Please design the lower cross panel of a small underwater vehicle, 300 a year. Datum: floor under the middle, x to port, y aft.

It joins side plates whose inner faces are at x ±160, with 5.5 mm holes at y ±100 and 3.4 mm holes at ±88, z 19.65. Its top face is at z 26.

On top, all M4:
- tether thimble (±10.5, 62)
- tether clamp (−9.25, 106) and (−37.25, 106)
- connector clip (−134, 115)
- cable clips (18, −46), (18, 28) and (−80, 96.25)

Underneath: ballast 12 mm thick, lying within x ±36, y −99 to 51. Its M4 threads are at x ±18, y 15.5, −18.5, −29.5 and −63.5. It must not touch the floor.

Cable ties hold at (±97, −112) and (0, −110). Two upright jets, 92 mm across, pass at x ±110, y 0. Lifting pulls the clamp up with 300 N. Sea water, −5 to 40 °C.

The jets decide the outline: an H, with a 70 mm spine between them and a 49 mm cross member at each end. Corners of 40 mm radius join the two.

I rout it from 12.7 mm HDPE sheet. The ballast then hangs 1.3 mm off the floor; a 15 mm sheet would put it on the ground. In the ends, M5 inserts in 7 mm holes keep 2.85 mm of plastic above and below. The M3 screws go into threads tapped in the edge.

The lift bends the rear member most at a spare hole at x −65. The near side plate carries 172 N, so 172 × 95 / 1,230 mm³ = 13 MPa. HDPE yields at about 25 MPa at room temperature, but at about 18 MPa at 40 °C, so the member holds with a margin of 1.4 on the hottest day.

Thimble, clamp and connector clip get 4.5 mm through holes for bolts and nuts. Two of the cable clips sit over the ballast, where no nut can go, so the clips get M4 threads in the plastic. The tie holes are repeated aft, with some spare ones.

The model, in CadQuery:

```python
"""Bottom panel. z = 0 is the middle of its thickness, 19.65 above the floor."""

import cadquery as cq

WIDTH = 340
PLATE_T = 10
PANEL_T = 12.7  # half-inch sheet
INNER = WIDTH / 2 - PLATE_T  # inner face of a side plate
BOTTOM_BOLT, BOTTOM_SCREW = 100, 88
PITCH = {2: 0.4, 2.5: 0.45, 3: 0.5, 4: 0.7, 5: 0.8}
FRAME_INSERT_D, FRAME_INSERT_L, EDGE_THREAD = 7, 10, 12
CROSS_FROM, CROSS_TO = 75, 124  # the cross members of the bottom panel
SPINE_W, SPINE_R = 70, 40
BOTTOM_HOLES = [(65, 100), (129, 100), (97, 112), (0, 110), (0, 89)]  # in each quarter
BOTTOM_HOLE = 4.5
BALLAST_AT, BALLAST_AHEAD, BALLAST_HOLES = (18, 37.5), 24, (-2, 32)  # set ahead, so that it floats level; the holes lie toward the middle
CABLE_D = 6.3
THIMBLE_Y = 62
THIMBLE_CORE = 40
THIMBLE_SCREW_X = 10.5
TETHER_R = (THIMBLE_CORE + CABLE_D) / 2 + 0.1
CLAMP_Y = 92
CLAMP_BOLT_X = 14
CLAMP_BOLT_AT = 14
PLUG_D = 12
PLUG_X = -148
PCLIP_LEG = 8
TETHER_CLIP_D = 6
SOCKET_CLIP_Y, TAIL_CLIP_X, TAIL_Y = 115, -80, THIMBLE_Y + TETHER_R
LAMP_CLIP_AT = [(BALLAST_AT[0], y) for y in (-46, 28)]
LEAD_IN = 0.3  # chamfer at the mouth of a seat
QUARTERS = [(-1, -1), (1, -1), (-1, 1), (1, 1)]


def tapped_hole(body, plane, points, size, depth):
    """A blind thread with its core hole, three pitches deeper."""
    body = body.copyWorkplane(cq.Workplane(plane)).pushPoints(points).hole(size, depth)
    return (
        body.copyWorkplane(cq.Workplane(plane))
        .pushPoints(points)
        .hole(size - PITCH[size], depth + 3 * PITCH[size])
    )


def edge_holes(body, side, bolts, screws):
    """Seats of the M5 inserts, and M3 threads, in the edge of a panel."""
    edge = cq.Plane(origin=(side * INNER, 0, 0), xDir=(0, 1, 0), normal=(side, 0, 0))
    body = (
        body.copyWorkplane(cq.Workplane(edge))
        .pushPoints([(y, 0) for y in bolts])
        .cskHole(FRAME_INSERT_D, FRAME_INSERT_D + 2 * LEAD_IN, 90, FRAME_INSERT_L + 1)
    )
    return tapped_hole(body, edge, [(y, 0) for y in screws], 3, EDGE_THREAD)


BALLAST_SCREWS = [(sx * BALLAST_AT[0], sy * (BALLAST_AT[1] - y) - BALLAST_AHEAD) for sx, sy in QUARTERS for y in BALLAST_HOLES]
SOCKET_CLIP_AT, TETHER_CLIP_AT = (PLUG_X + PLUG_D / 2 + PCLIP_LEG, SOCKET_CLIP_Y), (TAIL_CLIP_X, TAIL_Y + TETHER_CLIP_D / 2 + PCLIP_LEG)
THIMBLE_SCREWS, CLAMP_SCREWS = [(s * THIMBLE_SCREW_X, THIMBLE_Y) for s in (1, -1)], [(s * CLAMP_BOLT_X - TETHER_R, CLAMP_Y + CLAMP_BOLT_AT) for s in (1, -1)]
CLIP_THREADS = [*LAMP_CLIP_AT, TETHER_CLIP_AT]


def bottom_panel_holes():
    return sorted({(sx * x, sy * y) for x, y in BOTTOM_HOLES for sx, sy in QUARTERS}) + BALLAST_SCREWS + THIMBLE_SCREWS + CLAMP_SCREWS + [SOCKET_CLIP_AT]


openings = (
    cq.Workplane("XY")
    .pushPoints([(INNER, 0), (-INNER, 0)])
    .box(2 * INNER - SPINE_W, 2 * CROSS_FROM, PANEL_T)
    .edges("|Z")
    .fillet(SPINE_R)
)
panel = (
    cq.Workplane("XY")
    .box(2 * INNER, 2 * CROSS_TO, PANEL_T)
    .cut(openings)
    .faces(">Z")
    .workplane(origin=(0, 0, 0))
    .pushPoints(bottom_panel_holes())
    .hole(BOTTOM_HOLE)
    .faces(">Z")
    .workplane(origin=(0, 0, 0))
    .pushPoints(CLIP_THREADS)
    .hole(4)  # M4
)
for side in (1, -1):
    panel = edge_holes(panel, side, (BOTTOM_BOLT, -BOTTOM_BOLT), (BOTTOM_SCREW, -BOTTOM_SCREW))

result = panel
```
